A small servo turns the right arm of a card robot. This piece fixes it to the outside of the body. Datum: lower front corner at the body's side; x outward, y back, z up, in mm.

- Servo: case 22.2 high x 11.8 wide, from y 0.5 to 24.5. Its mounting ears are 32.2 high overall, at y 5 to 7.5. The shaft points forward at x 9.1, z 23.15. Double-sided tape, 0.1 thick, holds the case in the sleeve against a pull on the arm.
- Torque about the shaft: 0.165 N m when the arm is blocked.
- The lead leaves the case's upper end at y 21 and enters the body through a notch at y 16.5 to 25.5, above z 28.
- Body: flat side with a slot 12.5 high x 1.8 wide, centred at y 25.35, z 17.75.
- The head's underside passes at z 35.5.
- Fitted by children; 10,000 a year.

Stall torque tries to twist the servo inside its holder, so the card wraps it closely. The inside is 32.5 mm high for ears of 32.2 mm. The innermost layer backs only its upper half, so the worst force is 0.165 / 0.015 = 11 N, to be tested.

It is a die-cut strip of 1.5 mm E flute, folded round the servo by the child, with the outer wall left flat. On the body's side two inner layers, 31 and 18 mm high, overlap and are taped to each other and to the body. They run only from y 5 to 16.5, so the lead has an open way into the body behind them.

A rear wall stops the servo when the arm is pressed on its shaft. From this wall a 12 mm tab enters the body's slot and places the sleeve before the tape grips. The open front edge is wavy on its outer and end walls, where fingers meet it.

CAD program (FreeCAD, mm):

```python
"""Right sleeve, mirrored from the left one: outward is -x here, where the brief counts x outward; y and z are the brief's."""

import math
import FreeCAD as App
import Part
from FreeCAD import Vector

T = 1.5
FOLD_R = T  # inside radius of a crease
BEND = FOLD_R + T  # from a crease's outer corner to where the board lies flat
TAPE = 0.1  # double-sided tape, drawn as a gap wherever a flap lies on its own piece
LAP = T + TAPE  # one layer of board with its tape
RELIEF = 0.5  # cut between two creases that meet
FLAP = 9  # length of outer wall that is drawn with the rear wall's crease
FLAP_TIP = 4  # bevel that leads a flap in
TAB_OUT, TAB_TIP = 6, 1.5
WAVE_PITCH, WAVE_R, WAVE_DEEP = 2.2, 1.1, 0.3  # wavy safety edge
SLIT_FROM, SLIT_TO = 15, 40  # degrees round a crease that a slit takes
PERF_PITCH, PERF_LAND = 14, 6  # the two creases at the body's side and the rear wall's crease are perforated
SERVO_W = 11.8
SERVO_UP = 7
SERVO_DOWN = 17
SLEEVE_W = 2 * LAP + SERVO_W + LAP
SLEEVE_H = 35.5
SERVO_SUNK = 0.5  # the case's shoulder behind the sleeve's mouth
SLEEVE_L = SERVO_UP + SERVO_DOWN + SERVO_SUNK + LAP
SLEEVE_LAP_Y, SLEEVE_LAP_H, SLEEVE_TAB = (5, 16.5), (31, 18), 12  # the two inner layers
SIDES = (1, -1)


def creased(points, radius):
    """The edges of a line through points, with its square corners rounded."""
    edges, start = [], points[0]
    for before, corner, after in zip(points, points[1:], points[2:]):
        a, b = (corner - before).normalize(), (after - corner).normalize()
        first, last = corner - a * radius, corner + b * radius
        middle = corner + (b - a) * (radius * (1 - math.sqrt(0.5)))
        edges.append(Part.LineSegment(start, first).toShape())
        edges.append(Part.Arc(first, middle, last).toShape())
        start = last
    edges.append(Part.LineSegment(start, points[-1]).toShape())
    return edges


def strip(line, way, bevel=0):
    """A strip of board, creased square at each corner of line and lying inside it; way is its width, bevel is at the line's end."""
    points = [Vector(*point) for point in line]
    runs = [(b - a).normalize() for a, b in zip(points, points[1:])]
    inward = [run * T for run in runs[1:]] + [runs[-2] * -T]
    shifts = [inward[0]] + [a + b for a, b in zip(inward, inward[1:])] + [inward[-1]]
    lining = [p + shift for p, shift in zip(points, shifts)]
    outline = creased(points, BEND)
    outline.append(Part.LineSegment(points[-1], lining[-1]).toShape())
    outline += creased(lining[::-1], FOLD_R)
    outline.append(Part.LineSegment(lining[0], points[0]).toShape())
    board = Part.Face(Part.Wire(outline)).extrude(way)
    if bevel:
        tip = (points[-1] + lining[-1]) * 0.5
        tips = (tip, tip + way)
        edges = [e for e in board.Edges if any((e.CenterOfMass - at).Length < 1e-4 for at in tips)]
        board = board.makeChamfer(bevel, edges)
    return board


def block(x, y, z):
    """What lies between two x, two y and two z: a cut-out."""
    return Part.makeBox(x[1] - x[0], y[1] - y[0], z[1] - z[0], Vector(x[0], y[0], z[0]))


def tab(foot, width, length=TAB_OUT):
    """A tab that stands on foot and points to -x, with a tapered tip."""
    taper = min(TAB_TIP, length / 4)
    side = [(0, width / 2), (2 * taper - length, width / 2), (-length, width / 2 - taper)]
    corners = [foot + Vector(x, 0, z) for x, z in side + [(x, -z) for x, z in side[::-1]]]
    return Part.Face(Part.makePolygon(corners + corners[:1])).extrude(Vector(0, T, 0))


def waves(start, end, way):
    """The scallops of a wavy front edge from start to end, cut along way."""
    run, count = (end - start).normalize(), int((end - start).Length / WAVE_PITCH)
    middle = (start + end) * 0.5 - Vector(0, WAVE_R - WAVE_DEEP, 0)
    return [
        Part.makeCylinder(WAVE_R, way.Length, middle + run * (WAVE_PITCH * (k - (count - 1) / 2)), way)
        for k in range(count)
    ]


def perforations(start, along, out):
    """Slits along the ridge of a crease, whose axis runs from start along its length; the board folds on them."""
    axis, ridge = Vector(along).normalize(), Vector(out).normalize() * (1.5 * BEND)
    rays = [App.Rotation(axis, s * (SLIT_TO - SLIT_FROM) / 2).multVec(ridge) for s in SIDES]
    count = round(along.Length / PERF_PITCH)
    slit = along.Length / count - PERF_LAND
    cuts = []
    for k in range(count):
        foot = start + along * ((k + 0.5) / count) - axis * (slit / 2)
        wedge = Part.makePolygon([foot, foot + rays[0], foot + rays[1], foot])
        cuts.append(Part.Face(wedge).extrude(axis * slit))
    return cuts


def make_left_sleeve():
    """Wrapped round the servo and open at the front. Origin: the lower front corner at the body's side."""
    w, back, h = SLEEVE_W, SLEEVE_L, SLEEVE_H
    lap_front, lap_back = SLEEVE_LAP_Y
    rising, hanging = SLEEVE_LAP_H
    sleeve = strip([(0, 0, 0), (w, 0, 0), (w, 0, h), (LAP, 0, h)], Vector(0, back, 0))

    # two inner layers, taped to each other and to the body
    notch = (lap_front - RELIEF, lap_back + RELIEF)
    sleeve = sleeve.cut(block((0, BEND), notch, (0, T)))
    sleeve = sleeve.cut(block((0, LAP + BEND), notch, (h - T, h)))
    lap = Vector(0, lap_back - lap_front, 0)
    lower = strip([(w / 2, lap_front, 0), (0, lap_front, 0), (0, lap_front, rising)], lap, TAB_TIP)
    upper = strip([(w / 2, lap_front, h), (LAP, lap_front, h), (LAP, lap_front, h - hanging)], lap, FLAP_TIP)
    sleeve = sleeve.fuse(lower).fuse(upper).removeSplitter()

    # rear wall that the servo stops on, with a tab into the body
    sleeve = sleeve.cut(block((w - T, w), (back - BEND, back), (BEND, h - BEND)))
    low = BEND + RELIEF
    rise = Vector(0, 0, h - 2 * low)
    rear = strip([(w, back - FLAP, low), (w, back, low), (0, back, low)], rise)
    sleeve = sleeve.fuse(rear).fuse(tab(Vector(0, back - T, h / 2), SLEEVE_TAB)).removeSplitter()

    cuts = perforations(Vector(BEND, lap_front, BEND), lap, Vector(-1, 0, -1))
    cuts += perforations(Vector(LAP + BEND, lap_front, h - BEND), lap, Vector(-1, 0, 1))
    cuts += perforations(Vector(w - BEND, back - BEND, low), rise, Vector(1, 1, 0))
    cuts += waves(Vector(LAP, 0, 0), Vector(w - BEND, 0, 0), Vector(0, 0, h))
    cuts += waves(Vector(w - T, 0, h - BEND), Vector(w - T, 0, BEND), Vector(T, 0, 0))
    for cut in cuts:
        sleeve = sleeve.cut(cut)
    return sleeve


result = make_left_sleeve().mirror(Vector(0, 0, 0), Vector(1, 0, 0))
Part.show(result)
```
